This pinion joins the first and second stages of a gripper's gear train. It spins at about 1,050 rpm on a fixed 3 mm pin between two faces 16 mm apart, the lower one being z 0. A flanged bush goes in each end: 4.5 mm outside, 5 mm long, flange 7.5 x 0.75 mm. It drives a wheel with 64 teeth of module 0.5, which stands 21.25 mm away and spans z 7.15 to 10.65. It carries its own input wheel, with a 7.5 mm bore and 3 mm wide, whose lower face must be at z 11.65. Watch the output wheel: its axis is 22.9 mm away, its teeth reach a radius of 18.6 mm, and it fills z 1 to 6.5. Overload puts 0.30 N m through the pinion. Greased, enclosed; we need 400 a year.

The output wheel decides the shape. It comes within 4.3 mm of this axis, so no teeth fit beside it. There the pinion is a plain hub of 7.3 mm diameter, which passes with 0.7 mm of clearance, and the teeth start above it.

There are 21 teeth of module 0.5, from the centre distance, and they are 4.5 mm wide. They cover the driven wheel's 3.5 mm, and the extra millimetre keeps the carried wheel clear of it. The teeth's upper end is the carried wheel's shoulder. Above that the hub is 7.53 mm, a 0.03 mm press in the wheel's bore.

The pinion is 16MnCr5, turned, hobbed, case-hardened and ground on its seat and bore. The 4.5 mm bore runs right through, so both bushes' seats can be ground in line. With a length of 14.1 mm the cluster has 0.4 mm of end float.

CAD program (CadQuery, mm):

```python
"""First pinion. Here z = 0 is its own lower end, which runs 0.95 mm above the brief's z 0: the bush's 0.75 mm flange and half the end float."""

import math
import cadquery as cq

LEAD = 0.3  # lead-in of bores and shaft ends
FIRST_PINION = (0.5, 21)
PRESSURE_ANGLE = 20
BACKLASH = 0.03
PRESS = 0.03
CLUSTER_H = 14.1
HUB_D = 7.5
HUB_FREE_D = 7.3
SECOND_PINION_W = 6.2
FIRST_PINION_W = 4.5
BUSH_D = 4.5


def polar(radius, angle, centre=(0, 0)):
    return centre[0] + radius * math.cos(math.radians(angle)), centre[1] + radius * math.sin(math.radians(angle))


def gear_outline(gear, z=0.0):
    """Involute teeth, the first one on +x."""
    module, teeth = gear
    pitch = module * teeth / 2
    base, root, tip = pitch * math.cos(math.radians(PRESSURE_ANGLE)), pitch - 1.25 * module, pitch + module
    involute = lambda r: math.tan(a := math.acos(min(base / r, 1))) - a
    half = lambda r: math.degrees((math.pi * module / 2 - BACKLASH) / (2 * pitch) + involute(pitch) - involute(r))
    start = max(base, root)
    radii = [start + (tip - start) * (k / 4) ** 1.5 for k in range(5)]
    step = 360 / teeth
    outline = cq.Workplane("XY", origin=(0, 0, z)).moveTo(*polar(root, -half(start)))
    for k in range(teeth):
        at = 360 * k / teeth
        rising = [polar(r, at - half(r)) for r in radii]
        falling = [polar(r, at + half(r)) for r in reversed(radii)]
        if root < base:
            outline = outline.lineTo(*rising[0])
        outline = (
            outline.spline(rising[1:], includeCurrent=True)
            .threePointArc(polar(tip, at), falling[0])
            .spline(falling[1:], includeCurrent=True)
        )
        if root < base:
            outline = outline.lineTo(*polar(root, at + half(start)))
        outline = outline.threePointArc(polar(root, at + step / 2), polar(root, at + step - half(start)))
    return outline.close()


teeth = gear_outline(FIRST_PINION, SECOND_PINION_W).extrude(FIRST_PINION_W)
upper_hub = (
    cq.Workplane("XY", origin=(0, 0, SECOND_PINION_W + FIRST_PINION_W))
    .circle((HUB_D + PRESS) / 2)
    .extrude(CLUSTER_H - SECOND_PINION_W - FIRST_PINION_W)
)

result = (
    cq.Workplane("XY")
    .circle(HUB_FREE_D / 2)
    .extrude(SECOND_PINION_W)
    .union(teeth)
    .union(upper_hub)
    .cut(cq.Workplane("XY").circle(BUSH_D / 2).extrude(CLUSTER_H))
    .faces("<Z or >Z")
    .edges()
    .chamfer(LEAD)
)
```
